This part carries the active paste of one positive battery plate and collects its current. A battery holds 18, so we need 5.4 million a year.

Take the middle of the plate's lower edge as datum. The finished plate sits in a folded mat with a gap of 1.6 mm. The mat is 63 mm wide and reaches up to 92.5 mm, and should overhang the plate by at least 1.5 mm at the sides and top. Stiff paste is spread in from both faces, struck off level, and must not fall out.

A strap is cast on above, with its underside at 94.5 mm. It needs a lug 8 mm wide, centred 7.5 mm to the right, that dips 2.5 mm into it. Three plates share 85 A.

Later builds stand in sulfuric acid and will be of lead alloy. The foundry has no lead yet, so this build proves casting, pasting and fit only.

Zinc is a metal that the foundry can cast now. It would dissolve in the acid, so these grids prove shape and process, not battery life.

A book mould parts at the middle plane, and every edge is bevelled 15 degrees from there so that the casting releases. The frame is 59 x 90 mm, which leaves the mat 2 mm over at each side and 2.5 mm at the top. At 1.6 mm thick it fills the fold and gives the paste a level to be struck off to.

The wires inside are 1 mm wide but only 0.7 mm thick. Paste covers them by 0.45 mm on each face and joins through 40 openings, so it is keyed in.

The top bar is 2.5 mm deep, against 1.2 mm for the other sides, because it gathers the current for the lug. The lug's section is about 12.5 mm², so its 28 A make 2.3 A/mm².

The model, in CadQuery:

```python
"""Positive grid. A frame with its lug, and thinner wires that the paste closes round; all are bevelled from the middle plane"""

import math

import cadquery as cq

GRID_DRAFT = 15
PLATE_W, PLATE_H = 59, 90  # 86 g of lead dioxide and 52 ml of acid a cell, for 6 Ah
POSITIVE_T = 1.6
FRAME_W, TOP_BAR_W, WIRE_W, WIRE_T, GRID_COLUMNS, GRID_ROWS = 1.2, 2.5, 1, 0.7, 5, 8
LUG_W, LUG_H, LUG_Y = 8, 7, 7.5

thickness = POSITIVE_T

pitch_x = (PLATE_W - 2 * FRAME_W + WIRE_W) / GRID_COLUMNS
pitch_y = (PLATE_H - FRAME_W - TOP_BAR_W + WIRE_W) / GRID_ROWS
window_w = PLATE_W - 2 * FRAME_W
window_h = PLATE_H - FRAME_W - TOP_BAR_W
window_y = (FRAME_W + PLATE_H - TOP_BAR_W) / 2
bevel = thickness / 2 * math.tan(math.radians(GRID_DRAFT))

frame = (
    cq.Workplane("XY", origin=(0, PLATE_H / 2, 0))
    .placeSketch(cq.Sketch().rect(PLATE_W, PLATE_H).vertices().fillet(FRAME_W))
    .extrude(thickness / 2, taper=GRID_DRAFT)
)

# the lug is rooted in the middle of the top bar
lug_root = TOP_BAR_W / 2
lug = (
    cq.Workplane("XY", origin=(LUG_Y, PLATE_H + (LUG_H - lug_root) / 2, 0))
    .rect(LUG_W, LUG_H + lug_root)
    .extrude(thickness / 2, taper=GRID_DRAFT)
)

# the window is widest at the face of the frame and narrows down to the middle plane
window = (
    cq.Workplane("YX", origin=(0, window_y, thickness / 2))
    .rect(window_h + 2 * bevel, window_w + 2 * bevel)
    .extrude(thickness / 2, taper=GRID_DRAFT)
)

# the wires end inside the frame
upright_wires = (
    cq.Workplane("XY", origin=(0, PLATE_H / 2, 0))
    .rarray(pitch_x, 1, GRID_COLUMNS - 1, 1)
    .rect(WIRE_W, PLATE_H - FRAME_W)
    .extrude(WIRE_T / 2, taper=GRID_DRAFT)
)
cross_wires = (
    cq.Workplane("XY", origin=(0, window_y, 0))
    .rarray(1, pitch_y, 1, GRID_ROWS - 1)
    .rect(PLATE_W - FRAME_W, WIRE_W)
    .extrude(WIRE_T / 2, taper=GRID_DRAFT)
)

grid = (
    frame.union(lug)
    .cut(window)
    .union(upright_wires)
    .union(cross_wires)
    .mirror("XY", union=True)
)

result = grid
```
